Please design the left upright of a stacker's fixed mast. Heights are from its foot, widths from its outer face, depths from its middle.

Rollers of 89.6 diameter with a 36 wide tread run inside it and press forwards or backwards with up to 16.8 kN. Their centres travel from 46 to 1,791. A moving rail passes 60 inboard of the outer face, and a moving tie comes down to 1,809.

A 50 thick floor leg butts against the front from 0 to 50, with a gusset above it to 274. The leg brings in 7.5 kN m. Its underside is level with the foot and must stay flush, as the floor is 26 below.

Two guide pads with 8 mm pegs, 8 long, sit on the inboard edges at 1,764, 52.5 either side of the middle. A cylinder clip takes two M8 screws in the outer face at 1,577, also at ±52.5. We build 100 a year.

Rollers pressing both ways call for a channel. I saw 1,807 mm of S355 mast channel, 120 × 55 × 15, which leaves 90 between the flanges for the 89.6 rollers. It ends 16 above the highest roller centre and 2 below the tie. It is 55 wide, so the moving rail has 5 of clearance.

The leg's moment gives 7,500,000 / 91,500 = 82 MPa in the section.

No fillet can stand below the foot, so the front flange's outer lower edge is bevelled 12 × 45°. The seam then lies flush with the leg. This bevel makes the column left-handed.

The pads' holes are reamed to 8 in the flange tips, 11.5 deep. The clip's M8 threads are blind, 13 deep, and enter the flanges end-on from the back, where there is 55 of steel.

The part in CadQuery (millimetres):

```python
"""Left column. The front flange lies towards +y for front = 1 and towards -y for -1. Its foot is bevelled, as the seam there lies flush with the leg's underside."""

import cadquery as cq

SIDES = (-1, 1)
PITCH = {8: 1.25}
EDGE_BREAK = 0.5  # ground off the cut edges that a hand meets, before welding and coating
CHANNEL_D = 120
CHANNEL_W = 55
CHANNEL_T = 15
COLUMN_TOP = 1833
HEAD_PAD_Z = 1790
HEAD_PAD_PEG = 8
CLIP_Z = 1593
LEG_LOW = 26


def blind(m, depth):
    """Blind tapped hole along +x: thread to depth, the tap drill three pitches further, then its point."""
    core, deep = (m - PITCH[m]) / 2, depth + 3 * PITCH[m]
    return (
        cq.Workplane("XY")
        .polyline([(0, 0), (0, m / 2), (depth, m / 2), (depth, core), (deep, core), (deep + 0.6 * core, 0)])
        .close()
        .revolve(360, (0, 0), (1, 0))
    )


def drilled(d, depth):
    """Blind hole along -x that ends in the drill's point."""
    return (
        cq.Workplane("XY")
        .polyline([(0, 0), (0, d / 2), (-depth, d / 2), (-depth - 0.3 * d, 0)])
        .close()
        .revolve(360, (0, 0), (1, 0))
    )


def channel(length):
    """Mast channel: its back lies at x = 0 and its flanges point to +x."""
    d, inner = CHANNEL_D / 2, CHANNEL_D / 2 - CHANNEL_T
    return (
        cq.Workplane("XY")
        .polyline([
            (0, -d), (CHANNEL_W, -d), (CHANNEL_W, -inner), (CHANNEL_T, -inner),
            (CHANNEL_T, inner), (CHANNEL_W, inner), (CHANNEL_W, d), (0, d),
        ])
        .close()
        .extrude(length)
    )


FLANGE_Y = (CHANNEL_D - CHANNEL_T) / 2
CLIP_T = 20
CLIP_THREAD = 13
MAST_BEVEL = 12  # weld preparations of 45 degrees where a leg's moment enters its column (ISO 9692): a single bevel under the flange and a double one on the gusset


def column_blank():
    """It runs down through the leg's foot, so that the lower rollers stand just over the floor."""
    part = channel(COLUMN_TOP - LEG_LOW)
    seat_z = HEAD_PAD_Z - LEG_LOW
    for s in SIDES:
        part = part.cut(drilled(HEAD_PAD_PEG - 0.3, 12).translate((CHANNEL_W, s * FLANGE_Y, seat_z)))
    pegs = (
        cq.Workplane("YZ", origin=(CHANNEL_W, 0, 0))
        .pushPoints([(s * FLANGE_Y, seat_z) for s in SIDES])
        .circle(HEAD_PAD_PEG / 2)
        .extrude(-11.5)
    )
    part = part.cut(pegs)  # reamed for the head pads
    for s in SIDES:
        part = part.cut(blind(8, CLIP_THREAD).translate((0, s * FLANGE_Y, CLIP_Z + CLIP_T / 2 - LEG_LOW)))
    return part


front = 1

foot_y = front * CHANNEL_D / 2
bevel = (
    cq.Workplane("YZ")
    .polyline([(foot_y, 0), (foot_y - front * MAST_BEVEL, 0), (foot_y, MAST_BEVEL)])
    .close()
    .extrude(CHANNEL_W)
)

result = column_blank().faces("<Z or >Z").edges().chamfer(EDGE_BREAK).cut(bevel)
```
